Design the pushing face of a mini sumo robot, which should get under an opponent and shove it out of the ring. It is held by two screws, 2.18 mm in diameter and 49.6 apart, on a level surface 26.1 above the floor; the support reaches 4 mm ahead of their centres. Measured from the screws, the face may reach 22.4 forward, and it may be 100 wide. Behind it turn two tracks, 34.4 to 49 from the robot's middle, whose front ends are arcs of radius 19.5 about an axis 10.1 behind the screws and 19.5 above the floor. The face must take 16 N rearward at its middle, 12 above the floor, without a lasting bend. The ring is indoors, and 4,000 robots a year each need one.

To get under an opponent the face must lean back and end close to the floor. I lean it 20 degrees; its lowest edge then runs 0.3 mm up, and the tracks keep 3.6 mm of clearance behind it.

Stainless steel needs no coating on an edge that scrapes. At 4,000 a year a laser and a press brake do the work without a blanking die. The face goes on at both sides of each tab, so the brake's V-die must be a piece 9 mm long under each tab, which passes the 9.6 mm notch; the punch stays behind the face and can be longer. The blank is a plain rectangle, 98 by 42.5 mm: both tabs are slit out of the face itself and bent by 70 degrees over a 2.5 mm radius, so they cost no extra sheet. The slits run 0.5 mm past the start of the bend, which keeps it from tearing.

Each tab is 8.2 mm wide. The load acts 14.5 mm below it, so 8 × 14.5 = 116 N mm bends a section modulus of 8.2 × 0.91² / 6 = 1.13 mm³. That is 103 MPa, half of yield, at 0.91 mm thickness. The outer corners are rounded to 2 mm for children's hands. That doesn't dull the edges themselves, which come sharp from the laser, so the blades are tumbled with 4 mm ceramic chips, too big to stick in the 2.6 mm holes. This is done after bending: in the flat blank the edges of tabs and notches face each other across slits of 0.7 mm, where the chips hardly reach. Tumbling takes about 0.1 mm off each edge, which lifts the lowest one by only 0.03 mm.

The part in build123d (millimetres):

```python
"""Blade. The origin is the middle of the front face's lower edge; x runs to the robot's right, y up the slope, z through the sheet to the rear.

EAR_Y (the screws) and BLADE_EDGE are places on the robot, counted rearward from the tracks' front axis and up from the floor.
All edges are tumbled after bending; the 0.1 mm that this takes off them isn't drawn.
"""

import math
from build123d import *

SIDES = (1, -1)  # right, left
OVERALL_W = 98
TRACK_BACK = 2
SPROCKET_R = 17.5
AXLE_Z = SPROCKET_R + TRACK_BACK
CUT_HOLE = 2.6  # 0.42 wider than the screws, so that the laser's holes meet those of the support
MOTOR_H = 10
DECK_Z = AXLE_Z + MOTOR_H / 2
EAR_X = 24.8
EAR_Y = -10.1
PLATE_T = 1.6
PLATE_Z = DECK_Z + PLATE_T
BLADE_W, BLADE_L, BLADE_T, BLADE_CORNER_R = OVERALL_W, 42.5, 0.91, 2
BLADE_BEND, BLADE_BEND_R, BLADE_K = 70, 2.5, 0.43
BLADE_EDGE = (-32.4, 0.6)  # the front face's lower edge on the robot: rearward and up
BLADE_TAB_W, BLADE_SLIT, BLADE_TAB_R, BLADE_RELIEF = 8.2, 0.7, 3, 0.5
BEND_SIN, BEND_COS = math.sin(math.radians(BLADE_BEND)), math.cos(math.radians(BLADE_BEND))
BEND_START = (PLATE_Z - BLADE_BEND_R - BLADE_EDGE[1] + (BLADE_T + BLADE_BEND_R) * BEND_COS) / BEND_SIN
BEND_ALLOWANCE = math.radians(BLADE_BEND) * (BLADE_BEND_R + BLADE_K * BLADE_T)
BLADE_TAB_L = BLADE_L - BEND_START - BEND_ALLOWANCE
BLADE_HOLE_AT = EAR_Y - (BLADE_EDGE[0] + BEND_START * BEND_COS + (BLADE_T + BLADE_BEND_R) * BEND_SIN)


def blade_face():
    """The pushing face, notched down to the start of the tabs' bends; y runs up the slope."""
    notch_w, root = BLADE_TAB_W + 2 * BLADE_SLIT, BEND_START - BLADE_RELIEF
    with BuildSketch() as face:
        Rectangle(BLADE_W, BLADE_L, align=(Align.CENTER, Align.MIN))
        with Locations(*[(s * EAR_X, BEND_START) for s in SIDES]):
            Rectangle(notch_w, BLADE_L, align=(Align.CENTER, Align.MIN), mode=Mode.SUBTRACT)
        fillet(face.vertices().group_by(Axis.Y)[0] + face.vertices().group_by(Axis.Y)[-1], BLADE_CORNER_R)
        with Locations(*[(s * EAR_X + t * (notch_w - BLADE_SLIT) / 2, root + 1) for s in SIDES for t in SIDES]):
            SlotOverall(2, BLADE_SLIT, rotation=90, mode=Mode.SUBTRACT)
    return face.sketch


def blade_tabs():
    """The flat ends of both tabs, from the end of the bend."""
    with BuildSketch() as tabs:
        with Locations(*[(s * EAR_X, 0) for s in SIDES]):
            Rectangle(BLADE_TAB_W, BLADE_TAB_L, align=(Align.CENTER, Align.MIN))
        fillet(tabs.vertices().group_by(Axis.Y)[-1], BLADE_TAB_R)
        with Locations(*[(s * EAR_X, BLADE_HOLE_AT) for s in SIDES]):
            Circle(CUT_HOLE / 2, mode=Mode.SUBTRACT)
    return tabs.sketch


bend_axis = Axis((0, BEND_START, BLADE_T + BLADE_BEND_R), (1, 0, 0))
with BuildPart() as blade:
    extrude(blade_face(), amount=BLADE_T)
    with BuildSketch(Plane.XZ.offset(-BEND_START)):
        with Locations(*[(s * EAR_X, BLADE_T / 2) for s in SIDES]):
            Rectangle(BLADE_TAB_W, BLADE_T)
    revolve(axis=bend_axis, revolution_arc=BLADE_BEND)
    extrude((Pos(0, BEND_START) * blade_tabs()).rotate(bend_axis, BLADE_BEND), amount=BLADE_T)

result = blade.part
```
